Behind an opening in the side of a warehouse robot sits its main breaker, which a technician must reach now and then to reset it or lock it off. Close that opening: it is 120 wide and 110 high, in a flat, upright steel skin 1.5 mm thick, and the skin has M4 threads at the corners of a 138 x 128 mm rectangle round the same centre. Nothing may stand more than 10 mm proud of the skin, hands will touch the edges, and the hall is dry. We need 300 a year.

Access is rare, so hinges and a latch would only add parts that stand proud. A flat cover with four M4 screws does the job, and with its button heads it stands less than 4 mm out.

I cut it by laser from 1.5 mm DC01, like the skin round it. At 156 x 146 mm it laps the opening by 18 mm on every side. The screws sit in the middle of that lap, 9 mm from opening and edge, so their heads bear on metal that is backed by the skin. Holes of 4.5 mm allow for the spread of the threads.

The corners have a 9 mm radius. The blank is small enough to tumble, which takes the sharpness off all its edges before it is powder coated.

The part in CadQuery (millimetres):

```python
"""Service hatch. Behind it the main breaker is reset or locked off, with deck and load in place"""

import cadquery as cq

SKIN_T = 1.5
HATCH_L = 120
HATCH_H = 110
HATCH_LAP = 18
CLEAR = {3: 3.4, 4: 4.5, 5: 5.5, 6: 6.6, 8: 9, 10: 11}  # clearance holes

hatch = (
    cq.Workplane("XY")
    .rect(HATCH_L + 2 * HATCH_LAP, HATCH_H + 2 * HATCH_LAP)
    .extrude(SKIN_T)
    .edges("|Z")
    .fillet(HATCH_LAP / 2)
    .faces(">Z")
    .workplane(origin=(0, 0, SKIN_T))
    .rarray(HATCH_L + HATCH_LAP, HATCH_H + HATCH_LAP, 2, 2)
    .hole(CLEAR[4])
)

result = hatch
```
